Behind the ring pull of a coffee mill's drawer sits a small plate, between the metal eye that holds the ring and the wooden front.
- The eye has a round foot, 6 mm across, and an M3 shank that is drawn tight from inside the drawer.
- The front is cherry, 8 mm thick, and must not be crushed by the eye.
- Four wire ornaments lie round it; the nearest comes within 9.2 mm of the middle.
- The ring hangs from the eye, with the middle of its 2.4 mm wire 2.8 mm in front of the eye's foot. It must swing freely.
- Visible, on a premium product; no contact with coffee.
- 200 a year.

The plate's work is to spread the eye's clamping over the wood. The eye's foot alone would press on about 20 mm2; a plate 18 mm across presses on about 246 mm2. That size also keeps 0.2 mm clear of the ornaments.

It is C360 brass, which cuts cleanly and is allowed here because no coffee touches it. The face is turned on the end of a bar, the hole drilled and the plate parted off in one setting, so it needs no tooling of its own.

It is 2 mm thick in the middle, with a flat just wider than the eye's foot. From there the face falls away gently, steps down at about 6 mm from the middle and thins to a rounded edge. The step catches the light, and the low rim leaves room for the ring to swing. The 3.2 mm hole clears the M3 shank.

CAD program (FreeCAD, mm):

```python
"""Backplate."""

import math

import FreeCAD as App
import Part
from FreeCAD import Vector

BACKPLATE_T = 2
BACKPLATE = [(3.2, BACKPLATE_T), (6, 1.9, 0.6), (6.4, 1.2), (9, 0.8, 0.5), (9, 0)]
EYE_CLEAR = 3.2

points = [
    (EYE_CLEAR / 2, BACKPLATE_T),
    *BACKPLATE,
    (EYE_CLEAR / 2, 0),
]

corners = [Vector(p[0], 0, p[1]) for p in points]
edges = []
start = corners[0]
for i in range(1, len(points)):
    corner = corners[i]
    if len(points[i]) > 2:
        # Round the corner with an arc tangent to both sides
        radius = points[i][2]
        back = (corners[i - 1] - corner).normalize()
        ahead = (corners[i + 1] - corner).normalize()
        half = back.getAngle(ahead) / 2
        setback = radius / math.tan(half)
        arc_start = corner + back * setback
        arc_end = corner + ahead * setback
        arc_mid = corner + (back + ahead).normalize() * (radius / math.sin(half) - radius)
        edges.append(Part.LineSegment(start, arc_start).toShape())
        edges.append(Part.Arc(arc_start, arc_mid, arc_end).toShape())
        start = arc_end
    else:
        edges.append(Part.LineSegment(start, corner).toShape())
        start = corner
edges.append(Part.LineSegment(start, corners[0]).toShape())

profile = Part.Face(Part.Wire(edges))
plate = profile.revolve(Vector(0, 0, 0), Vector(0, 0, 1), 360)

result = plate
Part.show(result)
```
